Where the encoder cable leaves the top of a motor's cover, a fitting must hold its rubber bush. Datum: the cable's axis and the cover's outer surface.

- Cover: polycarbonate, 1.9 mm thick, with a hole of 11.2 mm on the axis and one of 2.6 mm, 8.3 mm to the right, seen facing forward.
- Bush: bought, for a 6.4 mm cable and an 8.6 mm hole; 8.9 mm outside when free. Its flange and its barb are 10.1 mm apart, and the barb must catch inside the cover.
- A ferrule on the cable, under the bush, passes a pull on to the fitting; its flange is 10 mm across.
- The cover's rear end is 8 mm behind the axis; the fitting must not stick out past the screw heads, 0.5 mm further.
- Room otherwise: 12 mm forward, 15 mm to each side, 12 mm high.
- IP55, up to 75 °C; 50,000 a year.

The bush needs a hole 10.1 mm long, and the cover is only 1.9 mm thick. The fitting supplies the rest: a tube that starts flush with the cover's inside and rises 8.2 mm above it. I mould it in PC V0, the cover's own plastic, so both expand alike and bond well.

The tube is 10.9 mm outside at its lower end and fits the 11.2 mm hole. Its bore widens from 8.4 to 8.8 mm for release, 8.6 mm in the middle, and squeezes the bush onto the cable. A 2.3 mm peg in the second hole keeps the fitting from turning while the adhesive sets.

Round the tube stands a hollow block, 17 mm long and 25 mm wide, which gives a broad rim to bond. This bond also takes a pull on the cable, since the ferrule pushes the tube upward: the rim has 17 × 25 − 14 × 22 = 117 mm², so 100 N would load it with 0.9 N/mm² on average, which is little for a structural adhesive. Its walls are 1.5 mm, and a 6 mm web ties the tube to the front and rear walls. The rear is flush with the cover's end. The front slopes by 14° and runs into the top with a 2.5 mm radius.

CAD program (CadQuery, mm):

```python
"""Cable boss."""

import math
import cadquery as cq

BOSS_TUBE_D = 11
BOSS_PEG_D = 2.4
BOSS_PEG_Y = -8.3
BOSS_REAR, BOSS_FRONT, BOSS_WIDTH, BOSS_H, BOSS_SLOPE, BOSS_WALL, BOSS_SPIGOT, BOSS_BLEND = 8, 9, 25, 8.2, 14, 1.5, 1.9, 2.5
BUSH_D = 8.6


def rise(run, angle):
    return run * math.tan(math.radians(angle))


def boss_block(inset=0):
    """The cable boss's outside, or its inside if drawn in by the wall."""
    height, rear, front, side = BOSS_H - inset, inset - BOSS_REAR, BOSS_FRONT - inset, BOSS_WIDTH / 2 - inset
    flank = (
        cq.Workplane("XZ")
        .polyline([(rear, 0), (front, 0), (front - rise(height, BOSS_SLOPE), height), (rear + rise(height, 1), height)])
        .close()
        .extrude(BOSS_WIDTH, both=True)
        .edges("|Y").edges(">Z").edges(">X")
        .fillet(BOSS_BLEND - inset)
    )
    top = side - rise(height + 1, 2)
    ends = (
        cq.Workplane("YZ")
        .polyline([(-side, 0), (side, 0), (top, height + 1), (-top, height + 1)])
        .close()
        .extrude(BOSS_WIDTH, both=True)
    )
    return (
        flank.intersect(ends)
        .edges()
        .filter(lambda e: e.Center().z > 0.01 and (abs(e.Center().y) > 1 or e.Center().x < 0))
        .fillet(0.8)
    )


# a web ties the tube to both walls
web = cq.Workplane("XY").rect(2 * BOSS_WIDTH, 6).extrude(BOSS_H, taper=-1)
pockets = boss_block(BOSS_WALL).cut(web)

tube_and_peg = (
    cq.Workplane("XY", origin=(0, 0, -BOSS_SPIGOT))
    .circle(BOSS_TUBE_D / 2 - 0.05)
    .moveTo(0, BOSS_PEG_Y)
    .circle(BOSS_PEG_D / 2 - 0.05)
    .extrude(BOSS_SPIGOT + BOSS_H - 1, taper=-1)
)
bore = cq.Solid.makeCone(BUSH_D / 2 - 0.1, BUSH_D / 2 + 0.1, BOSS_H + BOSS_SPIGOT, pnt=cq.Vector(0, 0, -BOSS_SPIGOT))
dimple = cq.Solid.makeCone(1.6, 1.8, 0.3, pnt=cq.Vector(0, BOSS_PEG_Y, BOSS_H - 0.3))

boss = boss_block().cut(pockets).union(tube_and_peg).cut(cq.Workplane(obj=bore)).cut(cq.Workplane(obj=dimple))

result = boss
```
